A toy quadcopter's battery slides out through the tail, and this door keeps it in. Datum: the hinge axis, across the tail; "in" is toward the nose.

- Opening: 35.4 mm wide. The upper shell's rim crosses it 19.3 mm up, with its inner face 2.5 mm in.
- Hinge: two lugs 9 mm wide, centred 11 mm to either side, with upward-open cradles for a 2 mm axle. In the middle of each, lips 2.4 mm wide leave a 1.35 mm gap above.
- Sill: the bay's floor ends 2.1 mm in. Its underside lies 2.2 mm down, and rounds up to 1.95 mm down at the edge.
- Two shelves end 7.45 mm in, at the sides, from 16.3 to 17.3 mm up, and can stop the door.
- Cell: 34 mm wide, from 1.6 to 11.6 mm up, its end 8.6 mm in. A foam pad 8 mm thick goes between cell and door.
- In a crash the cell pushes with 25 N on average.
- Opens 160 degrees by finger, without tools or loose pieces.
- Straight-pull mould; 200,000 a year.

With no loose pieces allowed, hinge and latch must be part of the door. I injection mould it in ABS, which is springy enough for a short latch.

The plate is 1.2 mm thick and 34.9 mm wide, 0.25 mm clear at each side. Ribs behind it shut against the shelves and slope away at the cell, so the foam can give before the cell meets them.

The axle is 2 mm round with flats 1.2 mm apart where the lips are. Shut, the flats drop through the 1.35 mm gap. Swung open, the round sides lie under the lips and hold the door. A heel stops it under the sill's rounded edge at about 164 degrees, just past the 160 it needs.

The latch is an arm across the top edge, 18 mm long, 2 mm thick and 6 mm deep. It bends down easily, but its depth resists the cell. Its barb rises 0.7 mm behind the upper shell's rim. A rib stops the tip after 1.6 mm, at a strain of 1.5 × 2 × 1.6 / 18² = 1.5%.

The part in FreeCAD (millimetres):

```python
"""Battery door. Built about its hinge, with y out toward the tail and z up. Only BOX_BOTTOM, DOOR_STOP, HINGE_Y, HINGE_Z and SILL are measured from the craft's centre, at the seam between its shells. Shut, the axle's flats drop between the lugs' lips, and the upper shell keeps it there; open, the lips do.
The latch's arm is soft downward and stiff against the cell's push, and its barb moves straight down."""

import math
import FreeCAD as App
import Part
from FreeCAD import Vector

WALL = 1
BOX_BOTTOM = -21.5
BAY_HALF = 17.7
DOOR_STOP = 33.55  # the rear shelves' ends
HINGE_Y, HINGE_Z, SILL = 41, -19.3, 38.9
LUG_X = 11
LUG_WIDTH = 9
LIP_WIDTH = 2.4
AXLE_D = 2
AXLE_FLATS = 1.2
KNUCKLE = 1.45
NOTCH = 2
DOOR_FACE, DOOR_WALL, DOOR_FOOT, DOOR_TOP, DOOR_SWING = -1.4, 1.2, -0.55, 19.1, 160
DOOR_HALF, DOOR_BACK, DOOR_RIBS = BAY_HALF - 0.25, DOOR_FACE - DOOR_WALL, DOOR_STOP + 0.05 - HINGE_Y
HEEL_REACH, HEEL_THICK = 3.2, 1.4
RIB_SLOPE = (3, 14.6)  # the ribs rise between these heights, which leaves the cushion about 3 of stroke before the cell's rounded corners meet them
LATCH_ROOT, LATCH_TIP, LATCH_TOP, LATCH_LEAF, LATCH_RIB = 15, -3, 17.6, 2, 1.8  # the arm lies across the door, over a rib
LATCH_TRAVEL, LATCH_PAD, THUMB = 1.6, 2.4, 8  # at its tip, which then lands on the rib; how far the pad stands out, and its width
LATCH_BARB, BARB_WIDTH, BARB_FACE = 0.7, 3.6, -2.9  # behind the upper shell's rim; about 5 N of a finger free it


def block(x, y, z):
    """A window between those limits."""
    return Part.makeBox(abs(x[1] - x[0]), abs(y[1] - y[0]), abs(z[1] - z[0]), Vector(min(x), min(y), min(z)))


def about(middle, width):
    return middle - width / 2, middle + width / 2


def both_sides(*shapes):
    return [side for shape in shapes for side in (shape, shape.mirror(Vector(0, 0, 0), Vector(1, 0, 0)))]


def across(x, points):
    """A profile of (y, z) points, extruded between those limits of x."""
    corners = [Vector(x[0], y, z) for y, z in points]
    return Part.Face(Part.makePolygon(corners + corners[:1])).extrude(Vector(x[1] - x[0], 0, 0))


def round_root(y, points, inset=0):
    """A closed wire at y that rounds the root of the slit under the latch's arm, then runs through the (x, z) points."""
    under = LATCH_TOP - LATCH_LEAF
    middle, radius = under - LATCH_TRAVEL / 2, LATCH_TRAVEL / 2
    x = LATCH_ROOT - radius
    start, end = Vector(x, y, middle + radius + inset), Vector(x, y, middle - radius - inset)
    root = Part.Arc(start, Vector(LATCH_ROOT + inset, y, middle), end).toShape()
    rest = Part.makePolygon([end] + [Vector(px, y, pz) for px, pz in points] + [start])
    return Part.Wire([root] + rest.Edges)


def latch_gap():
    """What parts the latch's arm from the door: a slit under it, with a round root, and the room round its tip."""
    under = LATCH_TOP - LATCH_LEAF
    gap = round_root(DOOR_FACE + 1, [
        (LATCH_TIP - WALL - 0.2, under - LATCH_TRAVEL), (LATCH_TIP - WALL - 0.2, DOOR_TOP + 1),
        (LATCH_ROOT, DOOR_TOP + 1), (LATCH_ROOT, LATCH_TOP), (LATCH_TIP, LATCH_TOP), (LATCH_TIP, under)])
    return Part.Face(gap).extrude(Vector(0, -DOOR_WALL - 2, 0))


def door_ribs():
    """Behind the plate: a rib at each side, which shuts on a shelf, and the latch's arm with its post and the rib under it."""
    under = LATCH_TOP - LATCH_LEAF
    low, depth = under - LATCH_TRAVEL - LATCH_RIB, DOOR_BACK - DOOR_RIBS
    inner = DOOR_HALF - DOOR_WALL
    latch, side = [], []
    for y, d in ((DOOR_BACK, 0), (DOOR_RIBS, depth * math.tan(math.radians(0.6)))):
        latch.append(round_root(y, [
            (LATCH_TIP - WALL + d, under - LATCH_TRAVEL - d), (LATCH_TIP - WALL + d, low + d),
            (inner + d, low + d), (inner + d, WALL + d), (DOOR_HALF - d, WALL + d),
            (DOOR_HALF - d, LATCH_TOP - d), (LATCH_TIP + d, LATCH_TOP - d), (LATCH_TIP + d, under + d)], d))
        corners = [Vector(-DOOR_HALF + d, y, WALL + d), Vector(-inner - d, y, WALL + d),
                   Vector(-inner - d, y, LATCH_TOP - d), Vector(-DOOR_HALF + d, y, LATCH_TOP - d)]
        side.append(Part.makePolygon(corners + corners[:1]))
    ribs = Part.makeLoft(latch, True, True).fuse(Part.makeLoft(side, True, True))
    slope = across((-DOOR_HALF - 1, DOOR_HALF + 1),
                   [(DOOR_BACK, RIB_SLOPE[0]), (DOOR_RIBS, RIB_SLOPE[1]), (DOOR_RIBS, 0), (DOOR_BACK, 0)])
    return ribs.cut(slope)


between, swing = LUG_X - LUG_WIDTH / 2 - 0.15, math.radians(DOOR_SWING)
heel = (SILL - HINGE_Y) * math.sin(swing) + (BOX_BOTTOM - HINGE_Z) * math.cos(swing)
crest = LATCH_BARB - HINGE_Z

door = block((-DOOR_HALF, DOOR_HALF), (DOOR_BACK, DOOR_FACE), (DOOR_FOOT, DOOR_TOP))
door = door.makeFillet(0.8, [e for e in door.Edges
                             if e.BoundBox.YLength > DOOR_WALL / 2 and e.CenterOfMass.z > DOOR_TOP - 0.01])
door = door.cut(latch_gap())
door = door.fuse(door_ribs())

# the knuckles
barrel = Part.makeCylinder(KNUCKLE, 2 * DOOR_HALF, Vector(-DOOR_HALF, 0, 0), Vector(1, 0, 0))
web = across((-DOOR_HALF, DOOR_HALF), [(DOOR_BACK, DOOR_FOOT), (0, DOOR_FOOT), (0, KNUCKLE), (DOOR_FACE, NOTCH + 1), (DOOR_BACK, NOTCH + 1)])
door = door.fuse(barrel.fuse(web)).removeSplitter()
lug = (between, LUG_X + LUG_WIDTH / 2 + 0.15)
for window in both_sides(block(lug, (DOOR_BACK - 1, KNUCKLE + 1), (-KNUCKLE - 1, NOTCH)),
                         block(lug, (DOOR_FACE, KNUCKLE + 1), (0, NOTCH + 2))):
    door = door.cut(window)

# the heel, which stops the open door under the sill
door = door.fuse(across((-between, between), [(DOOR_FACE, heel), (HEEL_REACH, heel), (HEEL_REACH, heel + HEEL_THICK), (DOOR_FACE, heel + HEEL_THICK + 0.5)]))

door = door.fuse(Part.makeCylinder(AXLE_D / 2, 2 * DOOR_HALF, Vector(-DOOR_HALF, 0, 0), Vector(1, 0, 0))).removeSplitter()
for flat in both_sides(*(block(about(LUG_X, LIP_WIDTH + 0.6), (side * AXLE_FLATS / 2, side * AXLE_D), about(0, AXLE_D + 1)) for side in (-1, 1))):
    door = door.cut(flat)

# the thumb pad, which runs out toward the arm's root
corners = [Vector(x, y, LATCH_TOP - LATCH_LEAF) for x, y in (
    (LATCH_TIP, DOOR_FACE), (DOOR_HALF, DOOR_FACE), (LATCH_TIP + THUMB, DOOR_FACE + LATCH_PAD), (LATCH_TIP, DOOR_FACE + LATCH_PAD))]
pad = Part.Face(Part.makePolygon(corners + corners[:1])).extrude(Vector(0, 0, LATCH_LEAF))
pad = pad.makeFillet(1.2, [e for e in pad.Edges
                           if e.BoundBox.ZLength > LATCH_LEAF / 2 and e.CenterOfMass.y > DOOR_FACE + LATCH_PAD / 2])
door = door.fuse(pad)

# the barb
barb = across((LATCH_TIP + 0.2, LATCH_TIP + 0.2 + BARB_WIDTH), [
    (BARB_FACE, LATCH_TOP - 0.5), (BARB_FACE, crest), (BARB_FACE - 0.5, crest - 0.15), (DOOR_RIBS + 0.3, LATCH_TOP - 0.1), (DOOR_RIBS + 0.3, LATCH_TOP - 0.5)])
door = door.fuse(barb)

result = door.removeSplitter()
Part.show(result)
```
